Behind the outer wing's ribs, just ahead of the aileron, the wing is open. Close it with a part that also carries the aileron's two hinges.

Datum is the hinge line, at the aileron's mid-length. The bay runs from 246.5 mm inboard to 247 mm outboard. Between the skins it is about 12 mm high: along your rear face the top skin lies some 6.5 mm above the datum and the lower skin 5 mm below. The aileron's nose turns on a radius of 5.6 mm. Each hinge lug has a flange that seats 8 mm ahead of the hinge line and a tenon 6 mm wide and 5.2 mm high that points forward. They stand 125 mm to either side of the datum. Rib ends meet your front face at 105 mm inboard, and at 45 and 145 mm outboard.

Each hinge carries about 5 N at full throw. Two per aircraft, 200 a year.

The loads are small and the bay is long and thin, so a flat strip bonded to both skins, close against the rib ends, is enough. I cut it by laser from 3 mm plywood and varnish it.

Its rear face lies 8 mm ahead of the hinge line, where the lug flanges seat. That leaves 2.4 mm to the turning aileron nose. The strip is 492.7 mm long, with about 0.4 mm free at each end. Its upper and lower edges follow the skins as the wing tapers, from 11.9 mm high inboard to 11.5 mm outboard.

Two openings of 6.3 x 5.5 mm take the lug tenons with 0.15 mm of adhesive all round. The least wood left is about 2.4 mm, below them. Each opening is only 20 mm from a rib, so the hinge load has a short way into the structure.

Both faces are plain, so the same strip turned round fits the other wing.

CAD program (build123d, mm):

```python
"""Aileron spar. Closes the wing ahead of the aileron and carries its hinge lugs."""

import math
from bisect import bisect
from build123d import *

BOND = 0.15  # glue line
SEAM = 0.08  # each shell stands this far from its parting plane
SKIN = 1.0
RIB_PLY = 3
HALF_SPAN = 1250
PANEL_JOINT = 385
TIP_JOINT = 1212
ROOT_CHORD = 280
TIP_CHORD = 182
TIP_SETBACK = 76
CAMBER, WING_THICK = 0.035, 0.13
FLAP_CHORD = 34
AILERON_Y = 965
AILERON_LENGTH = 490
AILERON_Z = 3.4
HINGE_Y = 125
LUG_WIDTH = 6
LUG_HIGH = 5.2
COVE = 8


def point(place, *xyz):
    return (place * Pos(*xyz)).position


def foil(chord, camber, thick, side, off, end=1.0, count=16):
    """Points of a NACA four-digit section, upper (side 1) or lower (-1), standing off the skin's inner face by off."""
    def at(u):
        x = u * u
        half = 5 * thick * (0.2969 * u - 0.126 * x - 0.3516 * x ** 2 + 0.2843 * x ** 3 - 0.1036 * x ** 4)
        mean = camber * (1 - ((x - 0.4) / (0.4 if x < 0.4 else 0.6)) ** 2)
        return complex(x, mean + side * half) * chord
    points = [(-off - chord / 1500, 0)]  # draft at the parting
    for k in range(1, count + 1):
        u = math.sqrt(end) * k / count
        along = at(u + 1e-5) - at(u - 1e-5)
        p = at(u) + side * off * 1j * (1 if u == 1 else along / abs(along))
        points.append((p.real, p.imag + side * SEAM))
    return points


def wing(y):
    """Leading edge, chord, camber and thickness at a span station."""
    share = max(y - PANEL_JOINT, 0) / (HALF_SPAN - PANEL_JOINT)
    return TIP_SETBACK * share, ROOT_CHORD + (TIP_CHORD - ROOT_CHORD) * share, CAMBER, WING_THICK


def panel_z(panel, x, y, side, off=SKIN):
    x0, *section = panel(y)
    row = foil(*section, side, off, count=200)
    k = min(max(bisect([p[0] for p in row], x - x0), 1), 200)
    (xa, za), (xb, zb) = row[k - 1], row[k]
    return za + (zb - za) * (x - x0 - xa) / (xb - xa)


HINGE_SWEEP = math.degrees(math.atan2(ROOT_CHORD - TIP_CHORD - TIP_SETBACK, HALF_SPAN - PANEL_JOINT))
AILERON = Location((sum(wing(AILERON_Y)[:2]) - FLAP_CHORD, AILERON_Y, AILERON_Z), (0, 0, HINGE_SWEEP))
AILERON_CUT = AILERON_Y - AILERON_LENGTH / 2 - 1.5

ends = (AILERON_CUT - AILERON_Y + 0.4, TIP_JOINT - AILERON_Y - 0.4)
edge = lambda y, side: (y, panel_z(wing, *tuple(point(AILERON, -COVE, y, 0))[:2], side, -SEAM) - AILERON_Z)
with BuildPart() as spar:
    with BuildSketch(Plane.YZ.offset(-COVE)):
        Polygon(edge(ends[0], -1), edge(ends[1], -1), edge(ends[1], 1), edge(ends[0], 1), align=None)
        with Locations((-HINGE_Y, 0), (HINGE_Y, 0)):
            Rectangle(LUG_WIDTH + 2 * BOND, LUG_HIGH + 2 * BOND, mode=Mode.SUBTRACT)
    extrude(amount=-RIB_PLY)

result = spar.part
```
